A quadcopter stands on four springy rods, and each needs a holder under the hub plate. The datum is the point where the rod's axis meets the plate's underside.

The rod is 5 mm glass fibre, +0/-0.05, and leans outward 30 degrees from the vertical. Its upper end lies 6 mm down its axis from the datum. A technician must be able to pull it out and fit a new one with a hand tool, and the rod must not be drilled.

The plate has two M3 clearance holes, 8.5 and 16.5 mm inboard of the datum.

In the worst landing the ground pushes up with 35 N on the rod's foot, 106.5 mm outboard. The craft flies from grass, so keep the holder light. Quantity: 8,000 a year.

The rod may not be drilled, so it is pinched. A380 is cast to shape, parted in the leg's plane. The face against the plate has no draft and the parting line crosses it, so it is cast 0.5 mm proud and milled flat, and the plate holes are drilled; the bore is then drilled and reamed to 5.02 mm and runs 24 mm deep, to the rod's end. A 1 mm slit, sawn last from the inboard side, opens about 15 mm of it toward the mouth. An M3 screw across the slit, in an ear beside the bore, closes it. It is tapped into the casting, so one key frees the rod.

The body is 9 mm wide, which leaves about 2 mm beside the bore. Its foot is 5 mm thick and runs inboard under both plate holes.

In the worst landing the holder tips about its outer edge, 5 mm outboard of the datum. The moment is 35 × 101 = 3.5 N m, and the farther bolt pulls with about 120 N, which is little for M3. A 3 mm fillet eases the corner between foot and body.

The part in CadQuery (millimetres):

```python
"""Leg socket."""

from math import cos, radians, sin, sqrt, tan
import cadquery as cq

M3 = 3
M3_CLEAR = 3.4
LEAD_IN = 0.4
LOWER_Z = 191
MOULD_DRAFT = 1
STRUT_L = 202
SPLAY = 30
TEE_COLLAR_D = 13
STRUT_FOOT = 5  # from the axis of the skid, the tube at the rod's foot, to the rod's lower end
SKID_Z = TEE_COLLAR_D / 2
LEG_L = (LOWER_Z - SKID_Z) / cos(radians(SPLAY))
SOCKET_W, SOCKET_L = 9, 30
SOCKET_BORE = 5.02  # reamed: the strut slips in, and the pinch screw grips it with the slit still open
SOCKET_FLOOR = LEG_L - STRUT_FOOT - STRUT_L
SOCKET_FOOT_L, SOCKET_FOOT_T = 20.5, 5
SOCKET_SCREWS = (-16.5, -8.5)
PINCH_ALONG, PINCH_ASIDE, PINCH_EAR_R = 26, -6.2, 4
SLIT_W, SLIT_SAW_D, SLIT_ALONG, SLIT_ASIDE = 1, 32, 22, -17  # where the saw's centre stops


def on_leg(along, aside=0):
    """X and Z of a point of the leg socket, from where the strut's axis meets the lower plate."""
    c, s = cos(radians(SPLAY)), sin(radians(SPLAY))
    return along * s + aside * c, aside * s - along * c


def socket_point(along, aside=0, y=0):
    x, z = on_leg(along, aside)
    return cq.Vector(x, y, z)


STRUT_WAY = socket_point(1)
SOCKET_MOUTH = cq.Plane(socket_point(SOCKET_L), xDir=socket_point(0, 1), normal=STRUT_WAY)


def leg_socket_skin():
    half = SOCKET_W / 2
    armpit = (SOCKET_FOOT_T - half * sin(radians(SPLAY))) / cos(radians(SPLAY))
    armpit_r, ear_r = 3, 1.5
    # the armpit's fillet starts and ends this far from its corner
    reach = armpit_r / tan(radians(90 + SPLAY) / 2)
    # centre of the fillet between the socket's side and the ear, and where it meets the ear
    ear_aside = -half - ear_r
    ear_along = PINCH_ALONG - sqrt((PINCH_EAR_R + ear_r) ** 2 - (ear_aside - PINCH_ASIDE) ** 2)
    share = PINCH_EAR_R / (PINCH_EAR_R + ear_r)
    ear_start = on_leg(PINCH_ALONG + (ear_along - PINCH_ALONG) * share, PINCH_ASIDE + (ear_aside - PINCH_ASIDE) * share)
    above = cq.Workplane("XY").box(100, 100, 10, centered=(True, True, False))
    return (
        cq.Workplane("XZ")
        .moveTo(*on_leg(0, half))
        .lineTo(-SOCKET_FOOT_L, on_leg(0, half)[1])
        .lineTo(-SOCKET_FOOT_L, -SOCKET_FOOT_T)
        .lineTo(on_leg(armpit, -half)[0] - reach, -SOCKET_FOOT_T)
        .tangentArcPoint(on_leg(armpit + reach, -half), relative=False)
        .lineTo(*on_leg(ear_along, -half))
        .tangentArcPoint(ear_start, relative=False)
        .threePointArc(on_leg(PINCH_ALONG, PINCH_ASIDE - PINCH_EAR_R), on_leg(SOCKET_L, PINCH_ASIDE))
        .lineTo(*on_leg(SOCKET_L, half))
        .close()
        .extrude(half, both=True, taper=MOULD_DRAFT * 1.5)
        .cut(above)
    )


skin = leg_socket_skin()
slit = (
    cq.Workplane("XZ")
    .pushPoints([on_leg(SOCKET_L, SLIT_ASIDE)])
    .slot2D(2 * (SOCKET_L - SLIT_ALONG) + SLIT_SAW_D, SLIT_SAW_D, SPLAY - 90)
    .extrude(SLIT_W / 2, both=True)
)
pinch_thread = cq.Workplane("XZ").moveTo(*on_leg(PINCH_ALONG, PINCH_ASIDE)).circle(M3 / 2).extrude(-SOCKET_W)
pinch_clear = cq.Workplane("XZ").moveTo(*on_leg(PINCH_ALONG, PINCH_ASIDE)).circle(M3_CLEAR / 2).extrude(SOCKET_W)
socket = (
    skin.cut(slit)
    .copyWorkplane(cq.Workplane(SOCKET_MOUTH))
    .cskHole(SOCKET_BORE, SOCKET_BORE + 2 * LEAD_IN, 90, depth=SOCKET_L - SOCKET_FLOOR)
    .copyWorkplane(cq.Workplane("XY"))
    .pushPoints([(x, 0) for x in SOCKET_SCREWS])
    .hole(M3_CLEAR, SOCKET_FOOT_T + 1)
    .cut(pinch_thread)
    .cut(pinch_clear)
)

result = socket
```
